Fans in a spraying drone suck cooling air through slots in its nose, and dust and droplets should stay out of the electronics. We need the filter pad behind one group of slots.
- Datum: the middle of the group, on the inner face of the front wall. Three level slots, 28 x 3.5 mm, lie 6 mm apart.
- The chamber behind them is about 22.2 mm high, and its middle lies 0.75 mm above the datum.
- A camera begins 19 mm to one side; the chamber's side wall is 20.8 mm to the other.
- Screw nuts begin 7.8 mm behind the wall.
- The pad is stuck to the wall and must cover the slots all round.
- Suction is low, so resistance must be too.
- 20,000 a year.

Weak suction calls for an open material, so this is open-cell foam. A flat pad with no features can be cut from sheet on a steel-rule die.

I make it 34 x 22 mm. The height all but fills the chamber, which also locates the pad up and down. The length overlaps the slots by 3 mm at each end and leaves 2 mm to the camera. Set the pad by that gap: pushed 3.8 mm over to the side wall, it would bare the slots' ends by 0.8 mm. Above and below the slots, 4 and 2.5 mm remain for the adhesive.

At 5 mm thick it stays clear of the nuts 7.8 mm behind the wall. The corners have a 3 mm radius, which a bent steel rule forms easily.

CAD program (CadQuery, mm):

```python
"""Air filter. x runs along the slots and y up; the face at z = 5 is stuck to the wall.
The origin lies 5 mm behind the brief's datum and 0.75 mm above it."""

import cadquery as cq

FILTER = (34, 22, 5)

result = cq.Workplane("XY").box(*FILTER, centered=(True, True, False)).edges("|Z").fillet(3)
```
